Wires cross a hollow robot joint inside this tube. It turns with the output through ±180°, and it carries the output's encoder ring at the far end. 400 a year.

Distances run from the output end, along the axis.
- 0 to 13 mm: a hub with an 18 mm bore, fast in the reducer's output, holds the tube.
- 67.5 to 115.5 mm: the motor's shaft, bore 20 mm, spins round the tube at 2,000 rpm without touching it.
- 116.5 to 120.5 mm: ball bearing 17 x 23 x 4. Its place along the axis sets the encoder's gap.
- 120.5 to 123.5 mm: encoder ring, bore 17 mm, against the bearing.
- 125.5 to 127.1 mm: a circuit board with an 18.4 mm hole. The wires must not rub on its edge.
- A bought plastic liner, 15 mm outside, goes inside along the whole length.
- Loads: only the wires' drag and the bearing's friction.

The liner asks for a 15 mm bore and the spinning shaft leaves 20 mm, so drawn 19 x 2 mm tube fits between them with 0.5 mm of air all round. Only its ends need turning. 6061-T6 is strong enough, as the tube carries little but itself.

At the output end a spigot of 17.96 mm, 13 mm long, is bonded in the hub. The step behind it stops the tube at the right depth.

At the far end a shoulder at 116.5 mm locates the bearing on a 17.01 mm journal. The ring then lies against the bearing, so one turned length sets its gap. Under the ring the tube drops to 16.96 mm, which leaves room for a retaining compound and lets the bearing slide on freely.

The tube is 128.1 mm long and ends 1 mm past the board, so the wires leave beyond the board's edge. The thinnest wall, at the tip, is 0.98 mm.

The model, in CadQuery:

```python
"""Cable tube 32. Its output end lies on z = 28, and the brief's distances run from there toward -Z."""

import cadquery as cq

GLUE_GAP = 0.04  # a bonded seat's diameter is so much under its hub's bore


def turned(outline):
    """The solid that an outline of (radius, height) sweeps about the Z axis."""
    return cq.Workplane("XZ").polyline(outline).close().revolve(360, (0, 0), (0, 1))


TUBE_BEARING_W = 4
CASE_BACK = 7  # thickness of the case's rear wall
PILOT = 3  # the tube hub stands so deep in the reducer's output, and so high in the torque sensor
RING_T = 2.5  # an encoder ring's hub
BOARD_T = 1.6
TUBE_WALL, TUBE_HUB_L = 2, 10  # the hub reaches so far into the reducer


class Module:
    """One size of joint. The output looks along +Z; the reducer's flange lies on z = 0."""

    def __init__(self, body_depth, out_z, stub, stack, coil, tube_d, brake_h):
        self.body_depth = body_depth  # the reducer
        self.out_z = out_z
        self.stub = stub
        self.stack = stack  # the motor
        self.coil = coil
        self.tube_d = tube_d
        self.brake_h = brake_h

    input_z = property(lambda m: -m.body_depth - m.stub)
    rotor_top = property(lambda m: m.input_z - 1.5)
    stack_low = property(lambda m: m.rotor_top - 2 - m.stack)
    wall_z = property(lambda m: m.stack_low - m.coil - 1.5)
    back_z = property(lambda m: m.wall_z - CASE_BACK)
    ring_z = property(lambda m: m.back_z - m.brake_h - 0.5)
    hub_end = property(lambda m: m.ring_z - RING_T)  # of the brake hub, and of the tube's bearing in it
    journal_d = property(lambda m: m.tube_d - 2)
    tube_bore = property(lambda m: m.tube_d - 2 * TUBE_WALL)
    post_h = property(lambda m: m.brake_h + 8)
    board_z = property(lambda m: m.back_z - m.post_h)
    tube_tip = property(lambda m: m.board_z - BOARD_T - 1)
    mouth_z = property(lambda m: m.out_z + PILOT)  # of the cable tube and its hub


LARGE = Module(body_depth=32.5, out_z=25, stub=7, stack=15, coil=6, tube_d=19, brake_h=17)


def tube_outlines(m):
    """The tube's turned ends, each from its tip: the tail for encoder ring and bearing, which goes on through the board, and the spigot for the hub."""
    c, r, nose, journal, spigot = 0.3, m.tube_d / 2, (m.journal_d - GLUE_GAP) / 2, (m.journal_d + 0.01) / 2, (m.tube_d - 1 - GLUE_GAP) / 2
    tip, shoulder, collar, end = m.tube_tip, m.hub_end + TUBE_BEARING_W, m.out_z - TUBE_HUB_L, m.mouth_z
    tail = [(nose - c, tip), (nose, tip + c), (nose, m.hub_end), (journal, m.hub_end + c), (journal, shoulder), (r, shoulder)]
    return tail, [(spigot - c, end), (spigot, end - c), (spigot, collar), (r, collar)]


m = LARGE

tail, head = tube_outlines(m)
tube = turned([*tail, *head[::-1], (m.tube_bore / 2, head[0][1]), (m.tube_bore / 2, tail[0][1])])

result = tube
```
